Background: a rover's rear suspension pivot ends in an encoder and a shaft nut, close to wheels that throw dust and small stones. Cover them. Heights are from the pivot housing's outer face, on the pivot axis.

- Housing face: 62 mm wide, with M4 threads at two opposite corners of a 48 mm square.
- Encoder reader: fixed, 57 mm across, 6 mm high. Its two screw heads, on a 50 mm circle, reach 9 mm.
- Turning parts: nut 32 mm across up to 16 mm; shaft 20 mm across up to 18 mm.
- Encoder lead: 3 mm cable with an 8 × 3 mm plug, leaving sideways, midway between two corners, 9 mm up.
- Load: knocks from pebbles only.
- Wanted: two a year, removable for service.

Nothing here carries load, so the cover can be a thin shell that follows what lies under it. I print it in PA12 powder. The nylon is tough against stones, and two pieces don't justify a mould.

A 3 mm foot, 62 mm square, matches the housing's width and takes the two M4 screws. The dome on it is 60.6 mm across, which just leaves room for the screw heads at the corners.

Inside, the bore is 57.6 mm, 0.3 mm clear of the encoder all round, so the wall is 1.5 mm. It steps in to 50 mm above the encoder's screws. The roof's inside stands at 19.5 mm, 1.5 mm above the turning shaft.

A 9 mm hole in the side passes the lead with its plug on, so the encoder can be changed without cutting the cable. Left open, it would have a gap of up to 6 mm beside the 3 mm cable and let in dust and small stones. So once the lead is through and the cover is screwed down, I fill the whole hole round the cable with neutral-cure silicone, flush with the wall. This kind gives off no acid to corrode the encoder. It peels out for service, and each refitting takes a fresh fill.

The model, in FreeCAD:

```python
"""Pivot cover. The housing's outer face, from which the brief counts heights, lies at z = 47."""

import FreeCAD as App
import Part
from FreeCAD import Vector

PIVOT_SPAN = 44
LIP = 3
BOGIE_BLOCK = 62
LEAD_HOLE = 9  # passes an encoder's 8 x 3 plug; filled round the cable with neutral-cure silicone at fitting
CLEAR = {2.5: 2.9, 3: 3.4, 4: 4.5, 5: 5.5, 6: 6.6, 8: 9}
X = Vector(1, 0, 0)

PIVOT_COVER_BOLTS = [Vector(s * 48 / 2, s * 48 / 2, PIVOT_SPAN + LIP) for s in (-1, 1)]


foot = PIVOT_SPAN + LIP

plate = Part.makeBox(BOGIE_BLOCK, BOGIE_BLOCK, 3, Vector(-BOGIE_BLOCK / 2, -BOGIE_BLOCK / 2, foot))
plate = plate.makeFillet(5, [e for e in plate.Edges if e.BoundBox.ZLength > 2])

turned = Part.makeCylinder(60.6 / 2, 21, Vector(0, 0, foot))
turned = turned.makeChamfer(3, [e for e in turned.Edges if e.CenterOfMass.z > foot + 20])

cover = plate.fuse(turned).removeSplitter()

turned_room = ((57.6, foot + 15), (50, foot + 19.5))
room = [Part.makeCylinder(d / 2, z - foot, Vector(0, 0, foot)) for d, z in turned_room]
cover = cover.cut(room[0].fuse(room[1]).removeSplitter())

for spot in PIVOT_COVER_BOLTS:
    cover = cover.cut(Part.makeCylinder(CLEAR[4] / 2, 3, spot))
cover = cover.cut(Part.makeCylinder(LEAD_HOLE / 2, 4, Vector(-31, 0, foot + 9), X))

result = cover.removeSplitter()
Part.show(result)
```
